- Body of an electric screw cylinder in a platform leg. It joins bearing housing and front cap, and guides the piston.
- Datum: the lower end face. The upper one is at 830 mm.
- Piston: plastic guide ring of 79.6 mm diameter, 300 mm stroke, 166 mm/s.
- End parts: spigots of 80.54 mm diameter, 22 mm long below and 10 mm above; four M8 screws each on a 72 mm square.
- Two magnetic switches, 4.6 mm wide and 5 mm deep, at 96.5 and 416.5 mm. They are set from outside and must sense a magnet in the piston.
- M6 grease nipple at 121 mm; M6 breather at 815 mm on the opposite side.
- A motor's flat side lies 55 mm from the axis, on the breather's side, and reaches up to 193 mm. Switches and nipple are reached from the side away from it.
- When the leg pulls, the lower screws bring up to 28.8 kN into this part's end. If the piston is driven against the stop under the front cap, the same force stretches the part along its length. Dry indoor air.
- 120 a year.

The switches must sense a magnet through the wall, which rules out ordinary steel. An aluminium extrusion in 6063 also brings the 80 mm bore and two T-slots along the whole length, so the switches clamp anywhere. The slots' mouths are 5 mm wide, since 4.6 mm, the width of the switches, would leave no play to drop them in; the 6.5 mm behind them still leaves lips of 0.75 mm for the clamps. About 100 m a year is needed; milling slots into thick tube would take longer on every piece.

The outside is 95 mm square and stays 7.5 mm clear of the motor. Its corners hold the M8 threads, 24 mm deep, so no tie rods are needed. With some 3,800 mm² of section, 28.8 kN at the upper stop gives only 8 MPa.

An extruded bore isn't true enough to align the end parts. Each end is therefore faced and bored to 80.6 mm, 24 mm deep, in one chucking. Between the ends the bore stays as extruded, and the piston's ring has only 0.4 mm of play in it. The usual tolerance of an extrusion this size, about half a millimetre either way, can use that up, so the profile must be ordered as cylinder tube with its bore to 80 H11 (0 to +0.19 mm). Shallow ribs and grooves run along the faces. Blue anodising finishes it.

The model, in CadQuery:

```python
"""Barrel."""

import math

import cadquery as cq

RESERVE, OVERRUN = 5, 15  # from each end of the stroke to its limit switch, and on to the buffer; relay and brake stop full speed in 11
COVER_Z, COVER_T, CASE_H = 56, 10, 48
BARREL, BARREL_L, BARREL_R, BARREL_BORE = 95, 830, 7, 80
TIE_HOLES = [(x, y) for x in (-36, 36) for y in (-36, 36)]  # M8 on the square that ISO 15552 gives an 80 mm bore
TIE_THREAD = 24
RIB_PITCH, RIB_COUNT, RIB_DEPTH, GROOVE_AT, GROOVE_W, GROOVE_DEPTH = 4, 14, 0.5, 34, 3, 1.5
SLOT_AT = 16
SLOT_MOUTH = 5  # the switches, 4.6 wide, drop in with 0.4 of play
SLOT_W = 6.5
SLOT_LIP = 1.5
SLOT_DEPTH = 5
BREATHER_DOWN = 15
BARREL_SEAT_D, BARREL_SEAT_L = 80.6, 24  # bored with each end face, for the spigots
HOUSING_H = 26
HOUSING_SPIGOT_H = 22
BUFFER_T = 20
GALLERY_AT = 59
PITCH = {4: 0.7, 5: 0.8, 6: 1, 8: 1.25, 10: 1.5, 12: 1.75}
NIPPLE = 6
CASE_Z = COVER_Z + COVER_T
HOUSING_Z = CASE_Z + CASE_H
BARREL_Z = HOUSING_Z + HOUSING_H
LOWER_BUFFER_Z = BARREL_Z + HOUSING_SPIGOT_H
OVERTRAVEL = RESERVE + OVERRUN
PISTON_Z = LOWER_BUFFER_Z + BUFFER_T + OVERTRAVEL


def turned(corners):
    """A solid revolved about Z from (diameter, height) corners in the XZ plane."""
    points = [(d / 2, z) for d, z in corners]
    return cq.Workplane("XZ").polyline(points).close().revolve(360, (0, 0, 0), (0, 1, 0))


def tapped(d, depth, pitches=3):
    """A blind tapped hole down from z = 0: the thread, and the core hole some pitches deeper with the drill's point."""
    core, end = round(d - PITCH[d] + 0.001, 1), depth + pitches * PITCH[d]
    return turned([(0, 0), (d, 0), (d, -depth), (core, -depth), (core, -end), (0, -end - 0.18 * core)])


def spun(points, angle):
    c, s = math.cos(math.radians(angle)), math.sin(math.radians(angle))
    return [(x * c - y * s, x * s + y * c) for x, y in points]


def barrel_outline():
    """The extruded section: four ribbed faces between two grooves each, and two T-slots in the face at -X, away from the motor."""
    half, points = BARREL / 2, []
    for turn in (0, 90, 180, 270):
        ribs = [(half - RIB_DEPTH * (k % 2), (k - RIB_COUNT) * RIB_PITCH / 2) for k in range(2 * RIB_COUNT + 1)]
        if turn == 180:
            flank = [(half, SLOT_MOUTH / 2), (half - SLOT_LIP, SLOT_MOUTH / 2), (half - SLOT_LIP, SLOT_W / 2), (half - SLOT_DEPTH, SLOT_W / 2)]
            slot = [(x, -SLOT_AT - y) for x, y in flank] + [(x, -SLOT_AT + y) for x, y in flank[::-1]]
            side = [p for p in ribs if p[1] <= -SLOT_AT - RIB_PITCH] + slot + [p for p in ribs if RIB_PITCH - SLOT_AT <= p[1] < 0]
            ribs = side + [(half, 0)] + [(x, -y) for x, y in side[::-1]]
        groove = [(half, GROOVE_AT - GROOVE_W / 2), (half - GROOVE_DEPTH, GROOVE_AT - GROOVE_W / 4), (half - GROOVE_DEPTH, GROOVE_AT + GROOVE_W / 4), (half, GROOVE_AT + GROOVE_W / 2)]
        points += spun([(half, -half), *[(x, -y) for x, y in groove[::-1]], *ribs, *groove], turn)
    return points


BARREL_END = [(BARREL_BORE, BARREL_SEAT_L + 1), (BARREL_SEAT_D, BARREL_SEAT_L), (BARREL_SEAT_D, 1), (BARREL_SEAT_D + 1, 0)]  # the lead-in and seat at each end
BARREL_PORTS = [(1, BARREL_L - BREATHER_DOWN), (-1, PISTON_Z + GALLERY_AT - BARREL_Z)]  # side and height: the breather, and the ball nut's nipple

barrel = (
    cq.Workplane("XY")
    .polyline(barrel_outline())
    .close()
    .extrude(BARREL_L)
    .edges("|Z")
    .edges(">(1,1,0) or <(1,1,0) or >(1,-1,0) or <(1,-1,0)")
    .fillet(BARREL_R)
)

bore = turned([(0, 0), *BARREL_END[::-1], *[(d, BARREL_L - z) for d, z in BARREL_END], (0, BARREL_L)])
barrel = barrel.cut(bore)

upper_hole = tapped(8, TIE_THREAD)
lower_hole = upper_hole.rotate((0, 0, 0), (1, 0, 0), 180)
for x, y in TIE_HOLES:
    barrel = barrel.cut(lower_hole.translate((x, y, 0)))
    barrel = barrel.cut(upper_hole.translate((x, y, BARREL_L)))

for side, z in BARREL_PORTS:
    barrel = barrel.cut(cq.Workplane("YZ", origin=(0, 0, z)).circle(NIPPLE / 2).extrude(side * BARREL))

result = barrel
```
